- Four of these carry a 3.0 kg bench vortex mixer. They must keep it from wandering while it runs at up to 3000 rpm.
- Datum: the centre of the leg's flat end, which is 24 mm across and 13 mm above the bench. An M5 thread, 8 mm long, runs straight up from it.
- Room: 18 mm out from the thread's axis, between leg and bench. Beyond that, the housing's screws are put in from below after the feet; the nearest is 21 mm from a foot's axis and has a head 5.6 mm across.
- Load: the machine's 29 N is shared by four feet. A hard push on the tube adds 48 N down and 13 N sideways; allow for all 77 N on one foot.
- A full 50 ml tube also shakes the machine sideways with about 10 N, 50 times a second.
- Benches are smooth and get wiped with detergent and 70% ethanol, at 5 to 40 °C.
- 40,000 a year.

Friction alone gives 0.5 × 29 = 15 N against 10 N of shaking, which is a thin margin. I therefore make the foot a sucker as well: 35 mm across, with a hollow 3 mm deep and a lip that thins to 1.2 mm at the edge, so that it can follow the bench.

NBR grips a smooth bench and stands the wiping. The foot is compression moulded round the head of a standard M5 x 10 hexagon screw, so it needs no separate fixing. The screw stands 7 mm out of the rubber, within the leg's 8 mm of thread. There is 3 mm of rubber above its head and 3.5 mm between the head and the hollow, so no metal reaches the bench.

The 20 mm neck fits inside the leg's 24 mm face. If a hard push flattens the lip, the hollow's flat centre, 12 mm across, lands and takes the load: 77 N / 113 mm² = 0.7 MPa.

CAD program (build123d, mm):

```python
"""Foot, drawn from the bench up: z = 0 is the bench, and the leg's flat end is at z = LEG_Z."""

from build123d import *

LEG_Z = 13
FOOT_D, STUD = 35, Pos(Z=10) * Rot(X=180)
DOWN = (Align.CENTER, Align.CENTER, Align.MAX)


def make_stud():
    """ISO 4017 M5 x 10."""
    with BuildPart() as stud:
        with BuildSketch():
            RegularPolygon(4, 6, major_radius=False)
        extrude(amount=3.5)
        Cylinder(2.5, 10, align=DOWN)
    return stud.part


r = FOOT_D / 2
with BuildPart() as foot:
    with BuildSketch(Plane.XZ):
        with BuildLine():
            Polyline((11, 6), (r, 1.2), (r, 0), (r - 1, 0), (6, 3), (0, 3), (0, LEG_Z), (10, LEG_Z), (10, 8))
            RadiusArc((10, 8), (11, 6), -2.6)
        make_face()
    revolve(axis=Axis.Z)
    with Locations(STUD):
        add(make_stud(), mode=Mode.SUBTRACT)

result = foot.part
```
